The tray top of a side table needs a middle that stays flat and keeps its size from 30 to 65% humidity. Solid wood strips are glued round it, with glue faces 538 mm apart lengthwise and 302 mm apart across; each strip has a tongue 4.8 mm thick and 8 mm deep at mid-thickness. A thin facing covers each side. The tray rests on two rails 325 mm apart, carries 250 N in the middle with at most 2 mm of sag, and must weigh less than 3 kg complete. The table sells 500 a year, with one of these in each.

A solid board 302 mm wide would swell and shrink by about 2 mm a year and could cup. Plywood does neither to any extent that matters here, so the core is 15 mm plywood, levelled to 14 mm together with its strips.

Taking 300 mm of width as working and a stiffness of 6,000 MPa, the sag is 250 x 325³ / (48 x 6,000 x 68,600) = 0.4 mm. A thicker sheet would only add weight.

It is routed to a plain rectangle, then grooved all round with a disc cutter, 5 mm wide and 9 mm deep. That gives the tongues 0.2 mm of play in thickness and 1 mm at the bottom for glue, and leaves 4.5 mm of plywood on each side of the groove.

The part in CadQuery (millimetres):

```python
"""Core."""

import cadquery as cq

LEG_SPAN = 610
LEG_D = 30
TOP_PLAY = 1  # between each recessed end and the legs
TOP_L = LEG_SPAN - LEG_D - 2 * TOP_PLAY
TOP_W = 432
CORE_T = 14  # levelled from 15 mm plywood
SIDE_LIP_W = 65
END_LIP_W = 20
CORE_L = TOP_L - 2 * END_LIP_W
CORE_W = TOP_W - 2 * SIDE_LIP_W
GROOVE_W = 5
GROOVE_DEPTH = 9

groove = (
    cq.Workplane("XY")
    .rect(CORE_L, CORE_W)
    .rect(CORE_L - 2 * GROOVE_DEPTH, CORE_W - 2 * GROOVE_DEPTH)
    .extrude(GROOVE_W / 2, both=True)
)

result = cq.Workplane("XY").box(CORE_L, CORE_W, CORE_T).cut(groove)
```
